Two of these clips, one at each short end, hold a well plate down in the tray of a laboratory shaker while it orbits, and one hand must be able to press the plate in and pull it out with less than 20 N. With x from the tray's centre and z from its deck, the plate's body ends at x = 61.25 to 62.5 and rises to z = 39, its foot flange reaches x = 63.9 up to z = 1.1, and the deck is flat from x = 65 to 79, with bosses for 2.9 mm tapping screws at x = 75, y = ±5. Above z = 9 the shut lid leaves room to x = 74 and z = 46; 2,000 clips are needed a year, and they are wiped with 70% ethanol.

A latch would need a second action, so the clip is a plain leaf that the plate pushes aside. The foot points away from the plate. From it the leaf rises, leans in to a rounded nose 22 mm above the deck, and flares out again to lead the flange in.

The strip is 0.4 mm thick and 20 mm wide. The shape is the leaf as it stands against a plate; forming bends its knee 10 degrees further, so the nose has to give by about 2 mm for the widest body and 0.8 mm for the narrowest. With foot and leaf bending, that takes some 5 N a side for the widest, but only 2 N for the narrowest. I estimate 8 N to load the plate and 11 N to remove it, still to be tested.

Hard 301 strip springs back from this and stands ethanol. It is laser-cut and then formed. The bend at the foot has an inside radius of 1.6 mm, four thicknesses, because hard strip cracks in tight bends. The nose has 10 mm, so that it slides over the plate, and the tip's corners are rounded for fingers.

CAD program (CadQuery, mm):

```python
"""Plate clip."""

from math import tan
import cadquery as cq

CLIP_W, CLIP_T, CLIP_RADII, CLIP_TIP_R, CLIP_HOLES = 20, 0.4, (1.6, 4, 10), 1.5, [(75, -5), (75, 5)]
CLIP_PATH = [(79, CLIP_T / 2), (65.5, CLIP_T / 2), (65.5, 13), (60.9, 22.5), (69, 35.5)]  # the nose is drawn into the plate that it presses on


def filleted_path(points, radii):
    """An open path in XZ with an arc at each inner corner."""
    path = cq.Workplane("XZ").moveTo(*points[0])
    for before, corner, after, r in zip(points, points[1:], points[2:], radii):
        c = cq.Vector(*corner)
        u = (cq.Vector(*before) - c).normalized()
        v = (cq.Vector(*after) - c).normalized()
        setback = r / tan(u.getAngle(v) / 2)
        start, end = c + u * setback, c + v * setback
        path = path.lineTo(start.x, start.y).tangentArcPoint((end.x, end.y), relative=False)
    return path.lineTo(*points[-1])


line = filleted_path(CLIP_PATH, [r + CLIP_T / 2 for r in CLIP_RADII])
clip = (
    cq.Workplane("YZ", origin=(CLIP_PATH[0][0], 0, CLIP_PATH[0][1]))
    .rect(CLIP_W, CLIP_T)
    .sweep(line)
)
clip = clip.faces(">Z").edges("not |Y").fillet(CLIP_TIP_R)
holes = cq.Workplane("XY").pushPoints(CLIP_HOLES).circle(3.2 / 2).extrude(CLIP_T)

result = clip.cut(holes)
```
